On the underside of a swinging motor, this part insulates an encoder board and anchors the motor's leads so that their soldered ends don't flex. Origin on the motor axis, z up, ears' pivot axis along x at z = 0.

The mounting face is a 63 mm disc at z = 13, with M2 threads at (x, y) = (±9.5, 26) and (23, 14.5) and six 7 mm air holes at radius 24.5, at 45, 90, 135, 225, 270 and 315 degrees from x. An ear stands below it from x = 19 to 25, widening to y = ±11.5 at the disc. A magnet ring of 18 mm radius turns inside.

The board is 26 mm wide, from y = 18.7 to 36, and uses the first two threads. Its copper needs 2 mm of insulation and 4 mm of creepage from the metal, which is one with the wearer's bone implant. Winding ends hang to z = 14.5 beyond radius 32.5. Three 3 mm leads and a 2.2 mm one leave sideways, and three 3 mm leads leave downward. Ten a year.

Insulator and two anchors point in three directions, which one print in PA12 powder gives without tooling.

Above the board the part is a 2 mm pad, slightly larger than the board, so the board's own screws hold it. They are steel and end in the metal, so the board's copper must keep 4 mm from their heads. The pad alone misses the 4 mm of creepage: round its inner edge, flush with the board's, it is only 2 mm to the metal. So copper on the face against the pad must end 2 mm short of the board's edge all round, and on the other face of the 1 mm board 1 mm short. Beside the pad it is a 3 mm plate with the third screw. The plate's edge keeps about 0.4 mm from the root of the ear at the closest point, its inner arc stays at radius 18.7, clear of the magnet, and a 7 mm hole keeps the air way at 45 degrees open. The pad shuts the one at 90 degrees, behind the board; the other four lie clear of the part.

For the sideways leads, a tongue 7.2 mm wide and 3 mm thick reaches out to radius 44.7. Its top drops to z = 12 beyond the disc. A 1 mm cable tie over it then still has 1.5 mm to the windings. A slot through the tongue takes the tie.

For the other three, a stalk 6.4 mm wide and 3 mm thick hangs down to z = -4. A 1 mm step near its end keeps the tie from slipping off.

The part in CadQuery (millimetres):

```python
"""Lead holder. Lies between the carrier and the encoder board; the leads are tied to it before they reach the coils."""

import math
import cadquery as cq

CLEAR = {2: 2.4, 2.5: 2.9, 3: 3.4, 4: 4.5, 5: 5.5, 6: 6.6, 8: 8.4}
CARRIER_BOTTOM = 13
CARRIER_FLANGE_D = 63
VENT_D, VENT_CIRCLE, VENT_ANGLES = 7, 24.5, (45, 90, 135, 225, 270, 315)
READER_Y = (18.7, 36)
READER_W = 26
READER_SCREWS = [(-9.5, 26), (9.5, 26)]
READER_GAP = 2
HOLDER_T, HOLDER_SCREW = 3, (23, 14.5)                                          # the lead holder: the encoder's insulator, and the grip of the motor's leads
HOLDER = [(0, 0), (0, 40), (40, 40), (40, 9), (27.5, 9), (25.5, 12), (12, 12)]
HOLDER_BEND = 2                                                                 # radius of the corner at HOLDER[5]
TONGUE_ANGLE, TONGUE_W, TONGUE_ROOT, TONGUE_TIE = 25, 7.2, 29, 41.5             # the sideways leads are tied under it
STALK_ANGLE, STALK_R, STALK_END = 50, 28, -4                                    # and the downward ones to this
TIE_BAR_W = 6.4
TIE_W = 2.5
TIE_T = 1

VENT = (
    VENT_CIRCLE * math.cos(math.radians(VENT_ANGLES[0])),
    VENT_CIRCLE * math.sin(math.radians(VENT_ANGLES[0])),
)
TONGUE_FACE = CARRIER_BOTTOM - TIE_T

top, rim, half, slot = CARRIER_BOTTOM, CARRIER_FLANGE_D / 2, TIE_BAR_W / 2, TIE_W / 2 + 0.3
low, pad = top - HOLDER_T, (-READER_W / 2 - 0.3, READER_W / 2 + 0.3)


def level(z):
    return cq.Workplane("XY", origin=(0, 0, z))


def turned(body, angle):
    return body.rotate((0, 0, 0), (0, 0, 1), angle)


ring = level(low).circle(rim).circle(READER_Y[0]).extrude(HOLDER_T)
plate = (
    level(low)
    .polyline(HOLDER).close()
    .extrude(HOLDER_T)
    .edges("|Z")
    .edges(cq.selectors.NearestToPointSelector((*HOLDER[5], low + HOLDER_T / 2)))
    .fillet(HOLDER_BEND)
    .intersect(ring)
    .cut(level(low).rect(2 * pad[1], 2 * CARRIER_FLANGE_D).extrude(HOLDER_T))
)

reader_pad = (
    level(top - READER_GAP)
    .moveTo((pad[0] + pad[1] + 2) / 2, (READER_Y[0] + READER_Y[1] + 0.3) / 2)
    .rect(pad[1] + 2 - pad[0], READER_Y[1] + 0.3 - READER_Y[0])
    .extrude(READER_GAP)
    .edges("|Z").fillet(1)
)

tip, under = TONGUE_TIE + half, TONGUE_FACE - HOLDER_T
tongue = (
    cq.Workplane("XZ")
    .polyline([
        (TONGUE_ROOT, top), (rim, top), (rim + 2, TONGUE_FACE), (tip, TONGUE_FACE),
        (tip, under), (rim + 2, under), (rim, low), (TONGUE_ROOT, low),
    ])
    .close()
    .extrude(TONGUE_W / 2, both=True)
)
tie_slot = (
    cq.Workplane("XY")
    .moveTo(TONGUE_TIE - half - (TIE_T + 0.6) / 2, 0)
    .rect(TIE_T + 0.6, 2 * slot)
    .extrude(top)
)

stalk = (
    cq.Workplane("XZ")
    .polyline([
        (STALK_R, top), (STALK_R + HOLDER_T, top), (STALK_R + HOLDER_T, STALK_END),
        (STALK_R - TIE_T, STALK_END), (STALK_R - TIE_T, -slot), (STALK_R, -slot),
    ])
    .close()
    .extrude(half, both=True)
)

holder = (
    plate
    .union(reader_pad)
    .union(turned(tongue, TONGUE_ANGLE))
    .cut(turned(tie_slot, TONGUE_ANGLE))
    .union(turned(stalk, STALK_ANGLE))
    .cut(level(top).center(*VENT).circle(VENT_D / 2).extrude(-HOLDER_T))
    .cut(level(top).pushPoints([*READER_SCREWS, HOLDER_SCREW]).circle(CLEAR[2] / 2).extrude(-HOLDER_T))
)

result = holder
```
